In a mower's height setting, a carrier slides on two upright rods and is raised by a cam. This part ties the rods' upper ends together and holds the cam upright and down. Datum: cam axis, z = 0 at the top of the chassis bosses.

- Chassis bosses for 3.5 mm screws at x = ±50, y = 7.
- Rods, 8 mm, at x = ±50, y = 44, ending at z = 80. Their pitch scatters with the chassis moulding.
- Cam stem: 14 mm up to z = 78.8, then 12.9 mm up to z = 85. It turns by hand.
- The carrier rises to z = 71 around the rods.
- A motor cup of radius 37.6 about x = 0, y = 69 rises past this part.
- Nothing of this part above z = 85.
- Sideways load: 15 N at each rod top.
- Dry, inside the housing. 60,000 a year.

The motor cup passes through the middle, so the plate is a U: a crosspiece over the cam and an arm on each side out to the rods. The arms clear the cup by about 6 mm.

Two hollow legs reach down to the chassis bosses, and the screws sit at their feet. The stem turns in a 13.25 mm hole, too small for its 14 mm shoulder, so the cam can't lift out.

If both rods had round seats, the scatter between two mouldings would bind them. One seat is round, 8.25 mm; the other is 1.2 mm longer along x. Both leave 0.7 mm above the rod ends.

PA6-GF30 keeps the 3.5 mm plate stiff, and a rim 2.2 to 2.5 mm thick hanging 7 mm below its underside stiffens the edge. The part is moulded with its parting at the top face, and a core hollows the legs.

The model, in build123d:

```python
"""Bridge, drawn in the mower's frame: the brief's datum, on the cam's axis at the top of the chassis bosses, lies at (-54, 65, 137). The lifter is the brief's carrier."""

from math import atan2, cos, radians, tan
from build123d import *

def both(half):
    """An outline from its half on +x."""
    return half + [(-p[0], *p[1:]) for p in reversed(half) if p[0]]


def pairs(*spots):
    """Each spot and its twin on the other side."""
    return [(side * x, y) for x, y in spots for side in (1, -1)]


def rect(width, length, r=0, x=0, y=0):
    return [(x + i * width / 2, y + j * length / 2, r) for i, j in ((-1, -1), (1, -1), (1, 1), (-1, 1))]


KNOB_AT = (-54, 65)
CUTTER_AT = (-54, 134)
CUT_LOW = 30
CUT_HIGH = 60
LIFT = CUT_HIGH - CUT_LOW
BIG, MID, SMALL = 4.2, 3.5, 2.9
CLEAR = {BIG: 4.6, MID: 4, SMALL: 3.4}
FILLET, ROOT_R = 1.5, 0.8  # in the inside corners of walls, and at the roots of ribs
ROD_D, ROD_Z, ROD_L, ROD_X, ROD_Y = 8, 127, 90, 50, -25  # midway between the cam's push and the cutter's weight, so that neither cocks the lifter
RODS = pairs((ROD_X, ROD_Y))
ROD_SEAT, ROD_SLOT, ROD_ROOM = ROD_D + 0.25, 1.2, 0.7  # the bridge takes one rod in a round seat and the other in one that is so much longer; room over their ends
BOSS_Z = 137
LIFTER_TOP = 178
BRIDGE_Z = 216
BRIDGE_T = 3.5
BRIDGE_LEGS = [(CUTTER_AT[0] + d, 72) for d in (-ROD_X, ROD_X)]


def outline(points, inset=0.0):
    """A closed outline with rounded corners, moved inward by inset."""
    spots = [Vector(p[0], p[1]) for p in points]
    hand = 1 if sum(a.cross(b).Z for a, b in zip(spots, spots[1:] + spots[:1])) > 0 else -1
    corners = []
    for k, p in enumerate(points):
        come, go = (spots[k] - spots[k - 1]).normalized(), (spots[(k + 1) % len(spots)] - spots[k]).normalized()
        turn = atan2(come.cross(go).Z, come.dot(go))
        left = Vector(-(come + go).Y, (come + go).X).normalized()
        corner = spots[k] + left * (hand * inset / cos(turn / 2))
        way = 1 if turn > 0 else -1
        r = max(p[2] - way * hand * inset, 0.3) if len(p) > 2 and p[2] else 0
        reach = r * tan(abs(turn) / 2)
        corners.append((corner - come * reach, corner + left * (way * r * (1 / cos(turn / 2) - 1)), corner + go * reach, r))
    edges = []
    for (start, middle, end, r), after in zip(corners, corners[1:] + corners[:1]):
        if r:
            edges.append(Edge.make_three_point_arc(start, middle, end))
        edges.append(Edge.make_line(end, after[0]))
    return Wire(edges)


def lofted(points, levels, on=Plane.XY):
    """The outline through levels (z, inset)."""
    return Solid.make_loft([on.offset(z) * outline(points, inset) for z, inset in levels], ruled=True)


def drafted(points, z0, z1, draft=1.0, inset=0.0, at=None, on=Plane.XY):
    """The outline from z0 to z1, true to size at z0 or at; it narrows toward +z by the draft."""
    true = z0 if at is None else at
    return lofted(points, [(z, inset + (z - true) * tan(radians(draft))) for z in (z0, z1)], on)


def turned(points, inset=0.0):
    """A profile (r, z) revolved about z."""
    return Solid.revolve(Plane.XZ * Face(outline(points, inset)), 360, Axis.Z)


def post(d, z0, z1, draft=0.6, at=(0, 0)):
    """A round post, d across at z1, that thickens toward z0 by the draft."""
    foot = d / 2 + abs(z1 - z0) * tan(radians(draft))
    return Pos(*at) * turned([(0, z0), (foot, z0), (d / 2, z1), (0, z1)])


def bore(d, z0, z1, at=(0, 0), lead=0.0, draft=0.0):
    """A hole from its mouth at z0 to z1, with a lead-in; it narrows inward by the draft."""
    way = 1 if z1 > z0 else -1
    mouth = [(0, z0), (d / 2 + lead, z0), (d / 2, z0 + way * lead)] if lead else [(0, z0), (d / 2, z0)]
    return Pos(*at) * turned(mouth + [(d / 2 - abs(z1 - z0) * tan(radians(draft)), z1), (0, z1)])


def holes(screw, spots, z0, z1):
    return [bore(CLEAR[screw], z0, z1, spot) for spot in spots]


def corners(part, where=lambda middle: True, inside=True):
    """The sharp inside edges of a solid, or the outside ones, chosen by where their middles lie."""
    normals, sharp = {}, []
    for face in part.faces():
        for edge in face.edges():
            if edge.length > 0.01 and where(edge @ 0.5):
                normal = face.normal_at(edge @ 0.5)
                other = normals.setdefault(edge, normal)
                if normal.get_angle(other) > 25 and (normal.cross(other).dot(edge % 0.5) < 0) == inside:
                    sharp.append(edge)
    return sharp


def eased(room, radius, where=lambda middle: True):
    """A room with its edges rounded, so that it leaves fillets where it is cut out."""
    return room.fillet(radius, corners(room, where, inside=False))


def shifted(spots, by):
    return [(p[0] + by[0], p[1] + by[1], *p[2:]) for p in spots]


CUT = Mode.SUBTRACT

x, end, top = CUTTER_AT[0], CUTTER_AT[1] + ROD_Y + 12, BRIDGE_Z + BRIDGE_T
plan = shifted(both([(ROD_X + 14, 50, 14), (ROD_X + 14, end, 10), (ROD_X - 11, end, 10), (ROD_X - 11, 88, 12)]), (x, 0))
rods, mouth, floor = shifted(RODS, CUTTER_AT), LIFTER_TOP + LIFT + 2, ROD_Z + ROD_L + ROD_ROOM
oblong = rect(ROD_SEAT + ROD_SLOT, ROD_SEAT, ROD_D / 2, *rods[0])
with BuildPart() as bridge:
    add(drafted(plan, BRIDGE_Z, top, -1))
    add([post(15.5, BRIDGE_Z + 1, BOSS_Z, 1, spot) for spot in BRIDGE_LEGS] + [post(14, BRIDGE_Z + 1, mouth, at=spot) for spot in rods])
    fillet(corners(bridge.part), FILLET)
    add(drafted(plan, BRIDGE_Z - 7, BRIDGE_Z + 1, -1, 0.2) - eased(drafted(plan, BRIDGE_Z - 8, BRIDGE_Z, 1, 2.4), ROOT_R, lambda p: p.Z > BRIDGE_Z - 1))
    add([post(9.5, top + 1, BOSS_Z + BRIDGE_T, 1, spot) for spot in BRIDGE_LEGS] + holes(MID, BRIDGE_LEGS, BOSS_Z - 1, BOSS_Z + 4), mode=CUT)
    add([lofted(oblong, [(mouth, -0.6), (mouth + 0.6, 0), (floor, 0.08)]), bore(ROD_SEAT, mouth, floor, rods[1], 0.6, 0.6), bore(13.25, BRIDGE_Z - 1, top + 1, KNOB_AT)], mode=CUT)

result = bridge.part
```
